Under each rotor motor of a spraying multirotor, two clamps 30 mm high hold the arm's tube, and something has to tie their lower ends together and seat the screw heads. The clamps stand 21 mm to either side of the motor's axis, and each has two through holes 15.5 mm to either side of the tube. Four M3 x 35 screws with 5.5 mm heads come up from below into nuts whose tops are 33.5 mm above the clamps' lower faces. The motor turns 2 mm over those nuts, so no screw may stand proud. The mount is 600 mm out on an arm, where every gram counts. 1,600 a year.

The stack fixes the thickness: 35 mm of screw less 33.5 mm to the tops of the nuts leaves 1.5 mm, and the screws end flush. A flat laser-cut blank in 6061-T6 does the job with no tooling.

It measures 52 by 40 mm with 3 mm corners, which puts the whole of each screw head on metal with about 2 mm to spare at the edges. The four holes are 3.2 mm. The middle carries next to nothing, so I cut a 28 by 20 mm window there, with 5 mm corners. That takes 2.2 g off a plate that would weigh 8.3 g, and leaves a closed frame that still keeps the clamps square to each other.

The part in CadQuery (millimetres):

```python
"""Floor plate."""

import cadquery as cq

SIDES = (1, -1)
M3_HOLE = 3.2
CLAMP_W = 38
CLAMP_SCREW_Y = 15.5
MOUNT_L = 52
MOUNT_CLAMP_X = 21
MOUNT_CORNER = 3
FLOOR_T = 1.5
FLOOR_WINDOW = (28, 20)


def corners(size):
    return [(sx * size[0] / 2, sy * size[1] / 2) for sx in SIDES for sy in SIDES]


MOUNT_SCREWS = corners((2 * MOUNT_CLAMP_X, 2 * CLAMP_SCREW_Y))

window = cq.Workplane("XY").rect(*FLOOR_WINDOW).extrude(FLOOR_T).edges("|Z").fillet(5)

result = (
    cq.Workplane("XY")
    .rect(MOUNT_L, CLAMP_W + 2)
    .extrude(FLOOR_T)
    .edges("|Z")
    .fillet(MOUNT_CORNER)
    .cut(window)
    .faces(">Z")
    .workplane(origin=(0, 0, FLOOR_T))
    .pushPoints(MOUNT_SCREWS)
    .hole(M3_HOLE)
)
```
